- Two of these side by side connect a crank on a breaker's main shaft to the rocker that closes one pole.
- Pins: 9.95 mm across, hardened, 52 apart, parallel.
- Room along the pins: 5.5, between the crank's side face and the rocker's.
- The main shaft, 30 across, passes beside the upper end; its axis is 28 from the upper pin's.
- Load: with the breaker closed, the contact spring sends 2,000 N through the pair as a push, so 1,000 N through each. Opening pulls on them briefly.
- Motion at each operation: 59° about the upper pin, 31° about the lower, 10,000 times closed and opened.
- Indoors, in an unheated steel box.
- 7,200 a year, for three poles a breaker.

A flat bar with two eyes is all that this needs. I cut it by laser from S355 plate 5 thick, which leaves 0.25 on each side in the gap of 5.5.

Both ends are rounded to a radius of 11 about the pins, and the sides run straight between them. The main shaft limits that radius: its surface is 13 from the upper pin's axis, so 2 remain clear.

The load is small for this section. On the pins, 1,000 N / (10 × 5) gives 20 N/mm². Across an eye, where 12 × 5 is left, a pull of the same size would give 17 N/mm². So the eyes run straight on the hardened pins, without bushes.

The holes are 10, which leaves 0.05 of play. Both are reamed in one jig, because two links share each pair of pins: if their centres differed, one link would carry most of the load. Zinc plating keeps off rust.

CAD program (OpenSCAD, mm):

```openscad
// Pole link.

$fn = 96;

EYE_R = 11;
PIN_D = 10;
LINK_T = 5;
LINK_LENGTH = 52;
eps = 0.01;

// Two circles and the tangents between them: a link, a lever or a slot.
module lobe(a, ra, b, rb) {
    hull() {
        translate(a) circle(r = ra);
        translate(b) circle(r = rb);
    }
}

// The link lies along y, with its thickness along x.
rotate([90, 0, 90])
    difference() {
        translate([0, 0, -LINK_T / 2])
            linear_extrude(LINK_T)
                lobe([0, 0], EYE_R, [LINK_LENGTH, 0], EYE_R);

        for (y = [0, LINK_LENGTH])
            translate([y, 0, -LINK_T / 2 - eps])
                cylinder(d = PIN_D, h = LINK_T + 2 * eps);
    }
```
